The tube of a double-acting hydraulic cylinder, two per painting arm and ten a year.

- Bore: 32 mm, for a piston with O-rings: in one cylinder 24 mm long with 144 mm of travel, in the other 10 mm long with 158.
- Each end takes a screwed plug. From its shoulder inward the plug has an M36 × 1.5 thread up to 13 mm, then a 31.9 mm land with an O-ring (28 × 2.5) 22 mm in. It ends 28 mm in, where the piston stops.
- A 1 mm shim lies under one plug's shoulder, to turn its oil port into line.
- Pressure: 70 bar in work, 100 at the relief valve, and short peaks of about 230 bar at the end of the stroke.
- End force: up to 12 kN.
- Mineral oil inside, paint mist outside.

The length follows from what is inside: two plugs of 28 and 168 for piston and travel, the same sum in both cylinders, less the 1 mm shim, make 223.

An O-ring in its groove is about 33 mm across, so it would be cut by a thread as small as the bore. The M36 thread leaves it room. Behind each 13 mm thread come a 3 mm relief and a 2 mm taper down to 32, which squeezes the ring in gently.

The threads also set the outside at 45. That leaves 4.3 mm of wall at the relief, where 12 kN gives 22 MPa. In the bore the wall is 6.5, and 230 bar gives 70 MPa of hoop stress at the inner surface. S355 carries both easily.

The tube is bored and threaded from both ends, then honed for the sliding seals, and painted outside.

The part in build123d (millimetres):

```python
"""Barrel."""

from collections import namedtuple
from build123d import *

G14, G14_PITCH = 13.16, 1.337                  # pipe thread G1/4
Fitting = namedtuple("Fitting", "thread pitch stud body height ferrule reach bore")
LARGE_FITTING = Fitting(G14, G14_PITCH, 12, 19, 20, 13, 30, 6.5)
Eye = namedtuple("Eye", "bore ball width head reach male")    # rod ends ISO 12240-4 K
BIG_EYE = Eye(12, 16, 12, 32, 50, False)
Ram = namedtuple("Ram", "bore outside ends thread rod cap gland nose eye shut port flat buffer")
BIG = Ram(bore=32, outside=45, ends=50, thread=36, rod=16, cap=26, gland=70, nose=(38, 20), eye=BIG_EYE, shut=500,
          port=LARGE_FITTING, flat=22.5, buffer=26)
STROKE, SPIGOT, PISTON_L, SPIGOT_THREAD, RELIEF = 144, 28, 24, 13, 3
GLAND_SHIM = 1                                 # chosen so that the two ports come into line
BARREL_L = 2 * SPIGOT + PISTON_L + STROKE - GLAND_SHIM


def half_section(*corners):
    """A turned piece's section as (diameter, z); a third number chamfers that corner."""
    with BuildSketch(Plane.XZ) as section:
        Polygon(*[(c[0] / 2, c[1]) for c in corners], align=None)
        for d, z, *size in corners:
            if size:
                chamfer(vertices().sort_by_distance((d / 2, z, 0))[0], size[0])
    return section.sketch


ram = BIG

def mouth(z, way):
    relief = z + way * SPIGOT_THREAD
    return [(ram.thread, z, 0.5), (ram.thread, relief), (ram.thread + 0.4, relief), (ram.thread + 0.4, relief + way * RELIEF),
            (ram.bore + 1.2, relief + way * RELIEF), (ram.bore, relief + way * (RELIEF + 2))]

with BuildPart() as tube:
    revolve(half_section((ram.outside, 0, 0.5), (ram.outside, BARREL_L, 0.5), *mouth(BARREL_L, -1), *mouth(0, 1)[::-1]), Axis.Z)

result = tube.part
```
